- Turns with a pen's rear half and drives a cross pin forward to bring out the point.
- Datum: a fixed land's rear face, x = 0. A fixed retaining ring, 7 mm across and 0.6 mm thick, starts at x = 8.8; the cam turns between them on a 5.6 mm neck.
- Steel pin: 1.5 mm across, 8 mm long, unable to turn. Centre at x = 5.6 with the point hidden, 1.6 when writing.
- Rear barrel, which must turn and hold the cam: bore 10.0 mm, narrowing to 9.5 mm at x = 8.8; groove 10.7 mm across from x = −0.05 to 1.45.
- Tail cap: a flat 1.6 mm off the axis, from x = 9.05. Keep clear of metal tabs from x = 11.55.
- Twist: at most 180°, with a felt end.
- Loads: 15 N thrust, 50 N pull, 0.3 N·m at the stops; −10 to 60 °C.
- 100,000 a year.

I mould it in acetal, which slides well on a steel pin and can snap into the groove. Two equal tracks, half a turn apart, push both ends of the pin, so it doesn't tilt.

The ramps rise over 100° of a 130° twist. A crest 0.25 mm high then drops the pin into a seat, where thrust holds it; a 25° flank lets it out again. A tooth beyond the seat is the stop. The tracks open to the front face, so the core draws straight.

The body is 10.1 mm across, 0.1 mm tight in the barrel, and 8.6 mm long for 0.2 mm of end play. The bore is at least 5.9 mm, because the press closes it by 0.1 mm. That grip may creep away, so two barbs, 10.6 mm across, stand on the thin wall outside the tracks, where it can flex. They take the pull. A dog 2.4 mm long reaches past the retaining ring and lies on the cap's flat as a key.

The model, in FreeCAD:

```python
"""Cam. Along z, rearward from its front face, which lies at x = 0.2 when the cam rests against the retaining ring. Two tracks, half a turn apart: rest, helical ramp, crest, detent seat and stop tooth.
It is pressed into the upper barrel until two barbs snap into a groove, and a dog at its rear keys it to the tail cap."""

import FreeCAD as App
import Part
from FreeCAD import Vector
from math import cos, hypot, radians, sin, tan

EDGE = 0.1  # tolerance for picking the track edges to round
PRESS = 0.1
RUN_PLASTIC = 0.2
LEAD_L, LEAD = 0.5, 0.3  # lead-in of a spigot
DRAFT = 0.6
STROKE = 4
JOURNAL_D = 10
TWIST, RAMP_FROM, RAMP_TO, DETENT, DETENT_FLANK = 130, 8, 108, 0.25, 25
PIN_D = 1.5
CAM_L = 8.6
TRACK_D = 8.5
TOOTH_H = 1.4
TRACK_ROUND = 0.2
DOG_L, DOG_D, DOG_BORE, DOG_Z = 2.4, 9.2, 7.4, 1.7  # the cam's dog, which lies on the flat of the tail cap
BARB_D, BARB_L, BARB_LAND, BARB_FROM, BARB_ARC = 10.6, 1.1, 0.3, 25, 30  # two barbs on the cam's thin front wall
NECK_D = 5.6
NECK_BORE = 4
CAM_D, CAM_FLOOR = JOURNAL_D + PRESS, TOOTH_H + STROKE + PIN_D / 2
HELIX_SCALE = 1000  # the helix is drawn this much larger and scaled down, for a finer curve
SEAM = (TWIST + 180) / 2  # the middle of a tooth, where the seam of a round face crosses no track
AXIS = Vector(0, 0, 1)


def draft(length, angle=DRAFT):
    """What a moulded diameter changes by over a length."""
    return 2 * length * tan(radians(angle))


def turn(body, angle):
    """A body turned about the cam's axis."""
    return body.rotated(Vector(0, 0, 0), AXIS, angle)


def outline(points):
    """A closed wire through points (x, z) in the plane y = 0."""
    return Part.makePolygon([Vector(x, 0, z) for x, z in points + points[:1]])


def revolve(wire, angle):
    """A solid swept by an outline about the cam's axis."""
    return Part.Face(wire).revolve(Vector(0, 0, 0), AXIS, angle)


floor, crest = CAM_FLOOR, TOOTH_H + PIN_D / 2 - DETENT
inner, width, rise = NECK_BORE / 2, (CAM_D - NECK_BORE) / 2, floor - crest


def section(depth):
    """The section of a track of a given depth."""
    return outline([
        (inner, depth - CAM_L), (inner + width, depth - CAM_L), (inner + width, depth), (inner, depth),
    ])


ramp = Part.makeHelix(
    HELIX_SCALE * rise * 360 / (RAMP_TO - RAMP_FROM), HELIX_SCALE * rise, HELIX_SCALE * inner, 0, True
)
ramp.scale(1 / HELIX_SCALE)
ramp.translate(Vector(0, 0, crest))
track = Part.Wire(ramp.Edges).makePipeShell([section(crest)], True, True)
for start, end, depth in ((0, RAMP_FROM, floor), (RAMP_TO, TWIST, crest)):
    sector = revolve(section(depth), end - start)
    track = track.fuse(turn(sector, start - RAMP_TO))
for angle, z, flank in ((0, TOOTH_H + STROKE, 90 - DRAFT), (TWIST, TOOTH_H, DETENT_FLANK)):
    r, f = PIN_D / 2, radians(flank)
    middle = radians(90 + flank) / 2
    enter = Vector(inner, r, z)
    leave = Vector(inner, -r * sin(f), z + r * cos(f))
    arc = Part.Arc(enter, Vector(inner, r * cos(middle), z + r * sin(middle)), leave).toShape()
    sides = Part.makePolygon([
        leave,
        leave - Vector(0, r * cos(f), r * sin(f)),
        Vector(inner, leave.y, 0),
        Vector(inner, (PIN_D + draft(z)) / 2, 0),
        enter,
    ])
    seat = Part.Face(Part.Wire([arc] + sides.Edges)).extrude(Vector(width, 0, 0))
    track = track.fuse(turn(seat, angle - RAMP_TO))

barb = revolve(
    outline([(JOURNAL_D / 2, 0), (BARB_D / 2, 0), (BARB_D / 2, BARB_LAND), (JOURNAL_D / 2, BARB_L)]),
    BARB_ARC,
)

cam = Part.makeCylinder((TRACK_D + CAM_D) / 4, CAM_L)
for angle in (RAMP_TO, RAMP_TO + 180):
    cam = cam.cut(turn(track, angle))
wall = revolve(
    outline([
        ((TRACK_D + draft(floor)) / 2, 0), (CAM_D / 2, 0), (CAM_D / 2, CAM_L - LEAD_L), ((CAM_D - LEAD) / 2, CAM_L),
        (TRACK_D / 2, CAM_L), (TRACK_D / 2, floor),
    ]),
    360,
)
barbs = [turn(barb, angle) for angle in (BARB_FROM, BARB_FROM + 180)]
cam = cam.multiFuse([turn(wall, SEAM)] + barbs).removeSplitter()


def along_wall(edge):
    """Whether an edge of a track runs along the outer wall, clear of the front face."""
    return (
        all(abs(hypot(v.X, v.Y) - TRACK_D / 2) < EDGE for v in edge.Vertexes)
        and EDGE <= edge.CenterOfMass.z <= floor + EDGE
    )


cam = cam.makeFillet(TRACK_ROUND, [edge for edge in cam.Edges if along_wall(edge)])

rear = CAM_L + DOG_L
side = Part.Face(outline([
    (-DOG_Z, CAM_L),
    (-DOG_Z - draft(DOG_L - LEAD_L) / 2, rear - LEAD_L),
    (-DOG_Z - draft(DOG_L) / 2 - LEAD_L, rear),
    (-DOG_D, rear),
    (-DOG_D, CAM_L),
])).extrude(Vector(0, 2 * DOG_D, 0))
side.translate(Vector(0, -DOG_D, 0))
dog = (
    Part.makeCone(DOG_D / 2, (DOG_D - draft(DOG_L)) / 2, DOG_L, Vector(0, 0, CAM_L))
    .cut(Part.makeCone(DOG_BORE / 2, (DOG_BORE + draft(DOG_L)) / 2, DOG_L, Vector(0, 0, CAM_L)))
    .common(side)
)
cam = cam.fuse(dog)

neck_d = NECK_D + RUN_PLASTIC + PRESS
neck = Part.makeCone((neck_d + draft(CAM_L)) / 2, neck_d / 2, CAM_L)
result = cam.cut(turn(neck, SEAM))
Part.show(result)
```
